- Streamlined cover for a forward-looking sonar on top of an underwater vehicle.
- Base: a flat ABS floor 4 mm thick, to which the hood is bonded. Datum: its top; x aft from the vehicle's nose plate.
- Sonar body: from x = -82 to 85, 150 mm wide and 62 mm high. It slides in from the front after bonding.
- Sonar head: stands ahead of x = -81, 210 mm wide, its top 92 mm above the datum. Nothing may cover its face.
- Behind the sonar the cover should taper smoothly onto the vehicle's back.
- Flooded, to 100 m depth; light knocks in handling.
- Bright orange, so that the vehicle is seen at the surface.
- 20 a year.

A thin open shell at 20 a year suits ABS sheet drawn hot over a plug. The plug is cheap, the orange goes right through, and solvent cement joins it to the ABS floor.

The hood is part of a round body whose axis lies 47 mm below the floor's top. Its sides therefore lean inward all the way up, by about 15° at the widest place, and it lifts off the plug.

It starts at x = -80 with an open mouth about 258 mm wide and 90 mm high outside. The sonar slides in there, and its 92 mm head continues the line. The crown rises to about 136 mm, then falls away to x = 467.

The finished wall is to be 3 mm thick and carries no pressure, since the hood floods. Its surface is about 1.4 times the area that it covers, so 3 mm sheet would thin to about 2.1 mm on average. Start with 5 mm sheet, which leaves about 3.6 mm on average and less where it stretches most. A 6 mm hole near the crown lets the air out.

CAD program (CadQuery, mm):

```python
"""Sonar hood. x = 0 is the vehicle's nose plate; the floor's top, the brief's datum, is at z = 333 (HOOD_Z)."""

import cadquery as cq

SEAM = 0.1  # thickness of the glue line between floor and rim
HOOD_Z, HOOD_FRONT, HOOD_T = 333, -80, 3
HOOD = dict(axis=286, profile=[(-190, 0), (-170, 95), (20, 185), (250, 178), (465, 68), (470, 0)], radii=[40, 260, 330, 12])
VENT_D = 6
HOOD_VENT = 120

# Half section beside the axis, with rounded corners, hollowed to the wall
points = [(x, -r) for x, r in HOOD["profile"]]
section = cq.Sketch().polygon([*points, points[0]])
for (x, y), radius in zip(points[1:-1], HOOD["radii"]):
    section = section.reset().vertices(cq.selectors.NearestToPointSelector((x, y, 0))).fillet(radius)
section = section.reset().wires().offset(-HOOD_T, mode="s").reset()

# The upper half of the round body
form = (
    cq.Workplane("XY", origin=(0, 0, HOOD["axis"]))
    .placeSketch(section)
    .revolve(180, (0, 0, 0), (-1, 0, 0))
)

# The part above the rim and behind the open front
room = cq.Workplane("XY", origin=(HOOD_FRONT, -200, HOOD_Z + SEAM)).box(
    500 - HOOD_FRONT, 400, 500 - HOOD_Z - SEAM, centered=False
)
vent = cq.Workplane("XY", origin=(HOOD_VENT, 0, HOOD_Z)).circle(VENT_D / 2).extrude(200)

hood = form.intersect(room).cut(vent)

result = hood
```
